Background: a 250 g robot car for schools runs on two driven wheels, on desks and printed mats. This is its tyre. Sideways distances are from the wheel's middle plane.

- The axle is 21.5 mm above the floor.
- The rim has a bed 25 mm across and 9.8 wide, between flanges 27.2 across and 1.3 thick. Two opposite keys, 3 wide and 1 high, cross the bed.
- The chassis's edge lies 11.5 from the middle plane on the inner side. The chassis also runs ahead of and behind the wheel, where its edges lie 22 from the axle lengthwise and 5 to 6.6 below it. None of these edges must ever be touched.
- Drive torque is up to 41 mN·m when stalled, and the wheel runs free at about 200 rpm. The wheel carries 0.8 N in use and 22 N under a child's hand.
- It must go on by hand, stay on and not slip round the rim.
- Yearly need: 6,000.

Grip on a smooth desk and a fit that stretches over flanges both call for rubber. I press and cure natural rubber in a mould.

The axle's height fixes the diameter at 43 mm. That leaves just over 1 mm to the chassis's edges ahead and behind, the tightest gap. A width of 19 leaves 2 mm to the chassis on the inner side. The tread is crowned, falling to 41.6 mm across at the shoulders, so the car runs on the middle of the tyre.

The bore is moulded 0.1 mm under the 25 mm bed. Moulded rubber of this size varies by about 0.2 mm either way, so the tyre may sit slightly stretched or up to 0.1 mm loose. Recesses take the flanges and hold the tyre sideways, and two keyways take the torque, so grip on the bed isn't needed.

Twenty wavy grooves cross the tread, 1.4 mm deep at the crown. Four mould segments form five each, and the outermost groove lies 36° from its segment's line of draw. The groove walls slope at 38° so that it still releases.

The part in CadQuery (millimetres):

```python
"""Tyre."""

import math
import cadquery as cq

WHEEL_D = 43
WHEEL_W = 19
TYRE_SIDE_D, TYRE_SHOULDER_D, TYRE_SHOULDER_W, TYRE_MOUTH_D = 37.6, 41.6, 14, 29
GROOVES, GROOVE_W, GROOVE_DEPTH, GROOVE_WAVE, GROOVE_SLOPE = 20, 0.8, 1.4, 1.4, 38  # the grooves' walls slope so that four slides draw
GROOVE_DROP = 1.6  # their floors follow the crown, and notch the shoulders
HUB_D = 27.2
HUB_W = 12.4
HUB_FLANGE = 1.3
RIM_D, TYRE_STRETCH = 25, 0.1  # the tyre's bed between the flanges, and how much smaller the tyre is moulded
RIM_KEY_W, RIM_KEY_H = 3, 1  # two keys across the bed drive the tyre
PITCH = 2.54


def row(count, pitch=PITCH):
    return [(k - (count - 1) / 2) * pitch for k in range(count)]


def rim_keys(reach):
    top = RIM_D / 2 + RIM_KEY_H
    key = (
        cq.Workplane("XY")
        .polyline([(top - 2, -RIM_KEY_W / 2), (top, 0.2 - RIM_KEY_W / 2), (top, RIM_KEY_W / 2 - 0.2), (top - 2, RIM_KEY_W / 2)])
        .close()
        .extrude(reach, both=True)
    )
    return key.union(key.rotate((0, 0, 0), (0, 0, 1), 180))


def make_groove():
    """The tool of one wavy groove across the tread."""
    reach, over = WHEEL_W / 2 + 0.5, GROOVE_DEPTH + 0.7
    mouth = GROOVE_W + 2 * over * math.tan(math.radians(GROOVE_SLOPE))
    sections = []
    for along in row(9, 0.25):
        x = WHEEL_D / 2 - GROOVE_DEPTH - GROOVE_DROP * along ** 2
        y = -GROOVE_WAVE * math.sin(math.pi * along)
        profile = [(0, -GROOVE_W / 2), (over, -mouth / 2), (over, mouth / 2), (0, GROOVE_W / 2)]
        sections.append(cq.Wire.makePolygon([cq.Vector(x + dx, y + dy, along * reach) for dx, dy in profile], close=True))
    return cq.Solid.makeLoft(sections)


half, seat, bed = WHEEL_W / 2, HUB_W / 2, HUB_W / 2 - HUB_FLANGE
bore, groove = RIM_D / 2 - TYRE_STRETCH / 2, make_groove()
side = [(TYRE_SIDE_D / 2, half), (TYRE_MOUTH_D / 2, half), (HUB_D / 2, seat), (HUB_D / 2, bed), (bore, bed)]
tyre = (
    cq.Workplane("XZ")
    .moveTo(TYRE_SHOULDER_D / 2, -TYRE_SHOULDER_W / 2)
    .threePointArc((WHEEL_D / 2, 0), (TYRE_SHOULDER_D / 2, TYRE_SHOULDER_W / 2))
    .sagittaArc(side[0], -0.45)
    .polyline(side[1:] + [(r, -z) for r, z in reversed(side)], includeCurrent=True)
    .sagittaArc((TYRE_SHOULDER_D / 2, -TYRE_SHOULDER_W / 2), -0.45)
    .close()
    .revolve(360, (0, 0, 0), (0, 1, 0))
    .edges("%CIRCLE")
    .filter(lambda e: abs(e.radius() - TYRE_MOUTH_D / 2) < 0.01)
    .fillet(0.6)
)
tyre = tyre.cut(rim_keys(bed))
grooves = cq.Workplane("XY").polarArray(0, 0, 360, GROOVES).eachpoint(lambda loc: groove.moved(loc))
tyre = tyre.cut(grooves)

result = tyre
```
